Two sets of precision ball bearings on a spindle shaft are held apart by a pair of rings. This is the ring that turns with the shaft.

- Shaft diameter: 90.004 mm.
- From the lower set's upper face as datum, the upper set starts at 30 mm.
- The bearings' inner rings have flat faces out to 107 mm diameter.
- The stationary ring around it has a bore of 127 mm and the same 30 mm length. Any difference between the two lengths changes the bearings' preload.
- A locknut clamps the inner rings through this part; allow 30 kN, three times the working thrust.
- Speed up to 10,000 rpm, in clean, greased surroundings.
- 30 a year.

Length is the only dimension here that needs real precision. The ring is turned from C45 tube, then ground together with its stationary partner to one length. Both come off the grinder equal, whatever the exact figure, and the bearings keep the preload they were made with.

The bore is 90.1 mm, about 0.05 mm clear of the shaft on each side. It slides on without force and stays nearly central at speed. The outside is 104 mm, which keeps it on the inner rings' flat faces and 11.5 mm from the stationary ring.

Chamfers of 0.5 mm keep burrs off the end faces. The remaining face, 91.1 to 103 mm, has 1,814 mm², so 30 kN gives 16.5 MPa and the ring hardly shortens.

CAD program (FreeCAD, mm):

```python
"""Inner spacer. The lower bearing set's upper face is at z = 83, and the upper set starts at z = 113."""

import FreeCAD as App
import Part
from FreeCAD import Vector

FRONT_BEARING, FRONT_PAIRS = (90, 140, 48), (35, 113)


def turned(profile):
    """Revolves (diameter, z) about z."""
    points = [Vector(d / 2, 0, z) for d, z in profile]
    face = Part.Face(Part.makePolygon(points + points[:1]))
    return face.revolve(Vector(0, 0, 0), Vector(0, 0, 1), 360)


def bush(bore, d, z, edge=0.5):
    """The profile of a ring with chamfered edges."""
    return [(bore + 2 * edge, z[0]), (d - 2 * edge, z[0]), (d, z[0] + edge), (d, z[1] - edge), (d - 2 * edge, z[1]), (bore + 2 * edge, z[1]), (bore, z[1] - edge), (bore, z[0] + edge)]


SPACER_Z = (FRONT_PAIRS[0] + FRONT_BEARING[2], FRONT_PAIRS[1])
INNER_SPACER = bush(FRONT_BEARING[0] + 0.1, 104, SPACER_Z)

result = turned(INNER_SPACER)
Part.show(result)
```
